This is the outer side plate of a rover's main suspension arm, one on each side, 1,000 a year. Datum: the arm's pivot, x forward, z up, mm. M3 screws clamp pivot bushes to it at (0, 0) and at the front knee, (49, -11.5).

A gear motor lies flat against it. Its axle is at (-91.5, -57.5) and its body rises forward at 45 degrees. Measured along the motor from the axle: a 4 mm peg at 11, two M3 screws 17.5 apart at 20.5, and a hook at 32 that stands 1.2 out of the 22.5 wide case. A wheel hub of 8.7 diameter turns round the axle.

At (0, 25) an M3 stud brings a fore-and-aft spring pull of 18 N. A light spring's M3 screw sits at (-43.5, -18.5). The axle takes 14 N over bumps. The body's floor is at z = 31, and the arm swings 15 degrees each way.

All the interfaces lie in one plane, so one laser-cut sheet of 3 mm acrylic does the job without tooling.

A bar 19 mm wide joins pivot and knee. The rear limb is 26 mm wide to cover the motor. A 27 x 13 mm window clears the motor's hook and leaves two rails of 6.5 mm. Even if this plate carries the bump alone, 14 x cos 45° = 9.9 N acts across the limb, and each rail bends at its ends with 5 x 13.5 = 67 N mm on 21 mm³, or 3.2 MPa. The limb's moment and thrust add 1.2 MPa along the rails, which makes 4.4 MPa. The bar is loaded most, at the pivot's hole: 14 x 91.5 = 1,280 N mm on 180 mm³, or 7.1 MPa, a tenth of acrylic's strength of about 70 MPa.

The lever tapers from 12 mm at its root to 9 mm. The springs load the root with 18 x 15.5 = 280 N mm on 72 mm³, or 3.9 MPa. Its round top reaches 29.5 mm from the pivot and so passes 1.5 mm under the floor at any angle.

The two motor screws, in 3.2 mm holes, locate the motor; a 4.5 mm hole clears its peg by 0.25 mm all round. The axle's hole is 10.4 mm, which leaves the hub about 0.9 mm all round. Where bar and limbs meet, 8 mm radii spread the stress.

CAD program (CadQuery, mm):

```python
"""Outer rocker, drawn flat about the pivot: x forward, y up (the brief's z), the sheet's thickness along z."""

import math
import cadquery as cq

SHEET = 3  # extruded acrylic to ISO 7823-2, 2.85 to 3.15 thick
M3_HOLE = 3.2  # ISO 273 fine
MOTOR_SCREW_X, MOTOR_SCREW_PITCH = 20.5, 17.5
PEG_X = 11
LEG_W, LEG_TIP_R, LEG_TAPER = 26, 9, 16
HUB_HOLE, PEG_HOLE = 10.4, 4.5
MOTOR_WINDOW_FROM, MOTOR_WINDOW_L, MOTOR_WINDOW_W = 25, 27, 13
LEG_SLOPE = 45
KNEE, BOGIE_LEG = (49, -11.5), 65
REAR_AXLE = (-91.5, KNEE[1] - BOGIE_LEG * math.sin(math.radians(LEG_SLOPE)))
BAR_W, KNEE_END, SHOULDER_R = 19, 7, 8
LEVER_Z, LEVER_ROOT_W, LEVER_TOP_R = 25, 12, 4.5
ROCKER_POST = (-43.5, -18.5)


def polar(radius, angle, centre=(0, 0)):
    return centre[0] + radius * math.cos(math.radians(angle)), centre[1] + radius * math.sin(math.radians(angle))


def fillet_corners(body, radius, *points):
    """Round the upright edges that stand at the given points of the outline."""
    edges = [body.edges("|Z").edges(cq.selectors.NearestToPointSelector((*p, SHEET / 2))).val() for p in points]
    return body.newObject(edges).fillet(radius)


FRONT_LEG = -LEG_SLOPE
LEVER = (0, LEVER_Z)


def motor_cutouts():
    """For a TT gear motor that lies from its axle at the origin along +x."""
    holes = (
        cq.Workplane("XY")
        .circle(HUB_HOLE / 2)
        .moveTo(PEG_X, 0)
        .circle(PEG_HOLE / 2)
        .pushPoints([(MOTOR_SCREW_X, -MOTOR_SCREW_PITCH / 2), (MOTOR_SCREW_X, MOTOR_SCREW_PITCH / 2)])
        .circle(M3_HOLE / 2)
        .extrude(SHEET)
    )
    window = (
        cq.Workplane("XY")
        .moveTo(MOTOR_WINDOW_FROM + MOTOR_WINDOW_L / 2, 0)
        .rect(MOTOR_WINDOW_L, MOTOR_WINDOW_W)
        .extrude(SHEET)
        .edges("|Z")
        .fillet(1)
    )
    return holes.union(window)


def rocker_blank():
    half, slope = BAR_W / 2, math.radians(LEG_SLOPE)
    edge_x = lambda centre, offset, z, way: centre[0] + way * (z - centre[1]) / math.tan(slope) + offset / math.sin(slope)
    rear_top, rear_under = (edge_x(REAR_AXLE, -LEG_W / 2, half, 1), half), (edge_x(REAR_AXLE, LEG_W / 2, -half, 1), -half)
    front_top, front_under = (edge_x(KNEE, half, half, -1), half), (edge_x(KNEE, -half, -half, -1), -half)
    tip = polar(KNEE_END, FRONT_LEG, KNEE)
    tip_top, tip_under = polar(half, FRONT_LEG + 90, tip), polar(half, FRONT_LEG - 90, tip)
    flank = math.degrees(math.atan2(LEG_W / 2, LEG_TAPER) + math.acos(LEG_TIP_R / math.hypot(LEG_TAPER, LEG_W / 2)))
    taper = polar(LEG_TAPER, LEG_SLOPE, REAR_AXLE)
    lever_front, lever_rear = (LEVER_ROOT_W / 2, half), (-LEVER_ROOT_W / 2, half)

    blank = (
        cq.Workplane("XY")
        .moveTo(*polar(LEG_W / 2, LEG_SLOPE - 90, taper))
        .lineTo(*rear_under)
        .lineTo(*front_under)
        .lineTo(*tip_under)
        .lineTo(*tip_top)
        .lineTo(*front_top)
        .lineTo(*lever_front)
        .lineTo(LEVER_TOP_R, LEVER_Z)
        .threePointArc((0, LEVER_Z + LEVER_TOP_R), (-LEVER_TOP_R, LEVER_Z))
        .lineTo(*lever_rear)
        .lineTo(*rear_top)
        .lineTo(*polar(LEG_W / 2, LEG_SLOPE + 90, taper))
        .lineTo(*polar(LEG_TIP_R, LEG_SLOPE + flank, REAR_AXLE))
        .threePointArc(polar(LEG_TIP_R, LEG_SLOPE + 180, REAR_AXLE), polar(LEG_TIP_R, LEG_SLOPE - flank, REAR_AXLE))
        .close()
        .extrude(SHEET)
    )
    blank = fillet_corners(blank, SHOULDER_R, rear_top, front_top, rear_under, front_under, tip_under)
    blank = fillet_corners(blank, 1, tip_top)
    return fillet_corners(blank, 1.5, lever_rear, lever_front)


m3_holes = cq.Workplane("XY").pushPoints([(0, 0), LEVER, KNEE, ROCKER_POST]).circle(M3_HOLE / 2).extrude(SHEET)

result = (
    rocker_blank()
    .cut(motor_cutouts().rotate((0, 0, 0), (0, 0, 1), LEG_SLOPE).translate((*REAR_AXLE, 0)))
    .cut(m3_holes)
)
```
